This gear turns the welding wheel of a seam welder, slowly and under steady load.

- Shaft: copper alloy, 55 mm seat, with a parallel key 16 x 10 x 25 mm sunk 6 mm deep.
- On one side a 60 mm bore ball bearing must be held on its seat by the gear. Only its inner ring, up to 71 mm across, may be touched.
- Mating pinion: module 2, 40 teeth, 20° pressure angle, 22 mm wide, on a shaft 115 mm away. Its near face lies 6 mm from the bearing.
- Housing bore round the gear: 158 mm.
- Torque: 148 N·m rated, 218 N·m peak; about 5 rpm at most, both directions.
- Greased, closed gear room.
- Quantity: 30 a year.

Centre distance and pinion fix the tooth count: 2 x 115 / 2 - 40 = 75 teeth. The tips reach 154 mm and clear the 158 mm bore by 2 mm all round.

At the 218 N·m peak the teeth carry 218 / 0.075 = 2.9 kN. Over a 22 mm face that bends them with about 2,900 / (22 x 2 x 0.43) = 153 MPa, which C45 stands. Thirty a year suits turning and hobbing.

A 68 mm hub stands 6 mm out on one side. It bridges the gap between the teeth and the bearing, and stays within the 71 mm of the inner ring, so the seal and the outer ring run free.

The bore is 0.04 mm under the shaft's 55 mm. The press fit keeps the gear from rocking as the drive reverses, and the key backs it up. A 1 mm chamfer at the hub's mouth starts the gear straight on the softer copper shaft.

CAD program (CadQuery, mm):

```python
"""Wheel gear. z runs along the shaft from the welding wheel's middle plane: the hub meets the bearing at z = 46, and the teeth run from 52 to 74."""

from math import acos, cos, degrees, pi, radians, sin, tan
import cadquery as cq

SIDES = (1, -1)


def polar(radius, angle):
    return radius * cos(radians(angle)), radius * sin(radians(angle))


LEAD_IN = 1
PRESS = 0.04
HEAD_S = (46, 190)
SHOULDER_D = 68
GEAR_SEAT_D = 55
MODULE = 2
GEAR_TEETH = 75
GEAR_S = (52, 74)
BACKLASH = 0.1
ROOT_R = 0.6
KEYWAY_R = 0.5
GEAR_KEY = (16, 10, 25, 6, 4.3)
HUB_R = 1


def spur(teeth, z, phase=0):
    """Involute teeth of 20 degrees with rounded roots, the first centred at the angle phase."""
    pitch_r, pressure = MODULE * teeth / 2, radians(20)
    base, root, tip = pitch_r * cos(pressure), pitch_r - 1.25 * MODULE, pitch_r + MODULE

    def half(r):
        roll = acos(min(base / r, 1))
        return degrees((pi * MODULE / 2 - BACKLASH) / (2 * pitch_r) + tan(pressure) - pressure - tan(roll) + roll)

    def point(r, angle):
        return cq.Vector(*polar(r, angle), z)

    form = root + 0.8 * ROOT_R
    foot = half(form) + degrees(ROOT_R / root)
    edges = []
    for k in range(teeth):
        a = phase + 360 * k / teeth
        for side in SIDES:
            flank = cq.Edge.makeThreePointArc(*[point(r, a + side * half(r)) for r in (tip, pitch_r, form)])
            fillet = cq.Edge.makeTangentArc(flank.endPoint(), flank.tangentAt(1), point(root, a + side * foot))
            edges += [flank, fillet]
        edges.append(cq.Edge.makeThreePointArc(*[point(tip, a + s * half(tip)) for s in (-1, 0, 1)]))
        edges.append(cq.Edge.makeLine(point(root, a + foot), point(root, a + 360 / teeth - foot)))
    return cq.Wire.assembleEdges(edges)


def keyway(d, size, height):
    """In a hub, toward +x."""
    return (
        cq.Workplane("XY")
        .box(d / 2 + size[4], size[0], height, centered=(False, True, False))
        .edges("|Z and >X")
        .fillet(KEYWAY_R)
    )


def gear_hub(d, face, end):
    middle, skirt = sum(GEAR_S) / 2, d + 4 * HUB_R
    return (
        cq.Workplane("XZ")
        .moveTo(0, middle)
        .lineTo(skirt / 2, middle)
        .lineTo(skirt / 2, face)
        .lineTo(d / 2 + HUB_R, face)
        .tangentArcPoint((d / 2, face - HUB_R), relative=False)
        .lineTo(d / 2, end)
        .lineTo(0, end)
        .close()
        .revolve(360, (0, 0, 0), (0, 1, 0))
    )


teeth = (
    cq.Workplane("XY")
    .newObject([spur(GEAR_TEETH, GEAR_S[0], 180)])
    .toPending()
    .extrude(GEAR_S[1] - GEAR_S[0])
)

result = (
    teeth.union(gear_hub(SHOULDER_D, GEAR_S[0], HEAD_S[0]))
    .faces("<Z")
    .workplane()
    .hole(GEAR_SEAT_D - PRESS)
    .faces("<Z")
    .edges(cq.selectors.RadiusNthSelector(0))
    .chamfer(LEAD_IN)
    .cut(keyway(GEAR_SEAT_D, GEAR_KEY, GEAR_S[1]))
)
```
